- Upper bearing and seal housing for the lever shaft of an outdoor limit switch; it also keeps the shaft from being pulled out.
- Datum: floor of its seat in the PBT-GF30 head, z 0, upward; mm.
- Seat: 14.6 diameter at the mouth, 5 deep, 0.5° draft, with a 0.6 chamfer at the mouth.
- Shaft: 7.92 diameter, turning ±72°. A groove from z 2.8 to 4.1, 6.4 at its floor, carries an O-ring 6 x 1. Shaft and ring are in place before this piece goes on from above.
- A 3 mm cross pin in the shaft sweeps 0.1 below z 0, out to radius 6.8.
- The lever's hub turns at z 5.4.
- At the end of the swing, 100 N on the lever, 15.4 above z 0 and 25 off the axis, is stopped by the cross pin about 5.5 off the axis. With the shaft's foot bearing 19.7 below, that puts about 220 N on this bearing.
- IP67, -30 to +70 °C; never taken apart.

Nobody needs to open this joint, so I weld it ultrasonically, which holds and seals without screws. That calls for the head's own plastic, PBT-GF30.

Outside, the bush follows the seat's draft. It is moulded with a band 0.25 mm larger in diameter over its top 1.5 mm; this melts as the bush goes down and is drawn here as welded, flush with the rest.

The bore is cored, then reamed to 8.0 mm, because draft would upset both bearing and seal. It gives the shaft 0.08 mm of play and squeezes the 1 mm O-ring into 0.8 mm, by 20 percent. A 20° lead-in from 8.5 mm at the underside lets the bush pass over the ring without cutting it.

About 3 mm of the length bears, so 220 N gives 220 / (8 x 3) = 9.2 MPa. At 5 mm tall the bush stays 0.4 mm below the hub, and its flat underside holds the cross pin down.

CAD program (FreeCAD, mm):

```python
"""Bush. Upper bearing and seal seat of the shaft, welded ultrasonically into the boss over the stop pin."""

import math

import FreeCAD as App
import Part
from FreeCAD import Vector

DRAFT = 0.5
BUSH_D, BUSH_H, BORE_D = 14.6, 5, 8

foot_r = BUSH_D / 2 - BUSH_H * math.tan(math.radians(DRAFT))

# lead-in for the O-ring
lead_in = 0.25
lead_in_h = lead_in / math.tan(math.radians(20))

bush = Part.makeCone(foot_r, BUSH_D / 2, BUSH_H)
bush = bush.cut(Part.makeCylinder(BORE_D / 2, BUSH_H))
bush = bush.cut(Part.makeCone(BORE_D / 2 + lead_in, BORE_D / 2, lead_in_h))

result = bush
Part.show(result)
```
